Two cameras tilt together in a round housing between the arms of a fork; this part is the housing's shell. Each end is closed by a cap with a spigot 109.9 mm across and 7.5 mm long, held by three M3 screws set radially, 4.5 mm inside the shell's ends. The caps' outer faces are 120 mm apart, and each cap is 4 mm thick outside the shell. Two round lens hoods, 54 and 38 mm across, are bonded into the front, 21 mm to one side and 29 mm to the other side of the middle. A wall stands 61 mm behind the tilt axis, and the shell must turn past it through 180 degrees. It works in a coal mine, where light alloys could strike sparks. One per robot, 60 a year.

Steel avoids the sparks, and a round shell turns past the wall without changing its distance. I turn it from S235 tube: 116 mm outside, which leaves 3 mm to the wall, 110 mm inside to take the caps' spigots, and 112 mm long between the caps.

The 3 mm wall is thick enough to countersink the six M3 screws, so no heads stand out towards the wall as it tilts.

The hoods' holes are milled at 54.2 and 38.2 mm, which leaves 0.1 mm all round for the adhesive. Their places are tight: 3.8 mm of steel remains between them, and each ends 7.9 mm from the shell's end, just past the caps' 7.5 mm spigots. The hoods can therefore reach into the shell without meeting the caps. Bonding them, and not welding, keeps the seats for the caps round.

CAD program (FreeCAD, mm):

```python
"""Camera barrel. The tilt axis is z, one end of the shell lies on z = 0 and its middle on z = 56; the front is +x."""

import math
import FreeCAD as App
import Part
from FreeCAD import Vector

RIGHT = Vector(1, 0, 0)
UP = Vector(0, 0, 1)
EDGE = 0.5
CLEAR = {3: 3.4, 4: 4.5, 5: 5.5, 6: 6.6, 8: 9, 10: 11, 12: 13}
BARREL_D = 116
BARREL_L = 112
BARREL_SCREWS = (90, 210, 330)
SPIGOT = 7.5
SPIGOT_SCREW = 3
BARREL = BARREL_D, 110
HOOD_PLAY = 0.2
ZOOM_Y = -21
THERMAL_Y = 29
ZOOM_HOOD = 54
THERMAL_HOOD = 38
OVER = 1  # how far cutters stand out of the shell


def polar(radius, angle):
    return radius * math.cos(math.radians(angle)), radius * math.sin(math.radians(angle))


def half_section(outside, inside):
    """The face that a turned piece is revolved from."""
    ro, ri = outside / 2, inside / 2
    corners = [
        (ro - EDGE, 0), (ro, EDGE), (ro, BARREL_L - EDGE), (ro - EDGE, BARREL_L),
        (ri + EDGE, BARREL_L), (ri, BARREL_L - EDGE), (ri, EDGE), (ri + EDGE, 0),
    ]
    points = [Vector(r, 0, z) for r, z in corners]
    return Part.Face(Part.makePolygon(points + points[:1]))


def bores(places, d, depth, sunk=False):
    """Holes under these places, for a piece to subtract; with sunk, countersunk for an ISO 10642 screw of that size."""
    cutters = []
    for place, way in places:
        cutters.append(Part.makeCylinder((CLEAR[d] if sunk else d) / 2, depth + OVER, place - way * depth, way))
        if sunk:
            # The flank is at 45 degrees, so radius and height grow alike
            cutters.append(Part.makeCone(d / 2, 1.12 * d + OVER, 0.62 * d + OVER, place - way * (0.62 * d), way))
    return cutters


def barrel_screws(z, d=BARREL_D):
    return [(Vector(*polar(d / 2, a), z), Vector(*polar(1, a), 0)) for a in BARREL_SCREWS]


barrel = half_section(*BARREL).revolve(Vector(0, 0, 0), UP, 360)
for hood, y in ((ZOOM_HOOD, ZOOM_Y), (THERMAL_HOOD, THERMAL_Y)):
    barrel = barrel.cut(bores([(Vector(BARREL_D / 2, 0, BARREL_L / 2 + y), RIGHT)], hood + HOOD_PLAY, 20))
barrel = barrel.cut(bores(barrel_screws(SPIGOT - SPIGOT_SCREW) + barrel_screws(BARREL_L - SPIGOT + SPIGOT_SCREW), 3, 5, sunk=True))

result = barrel.removeSplitter()
Part.show(result)
```
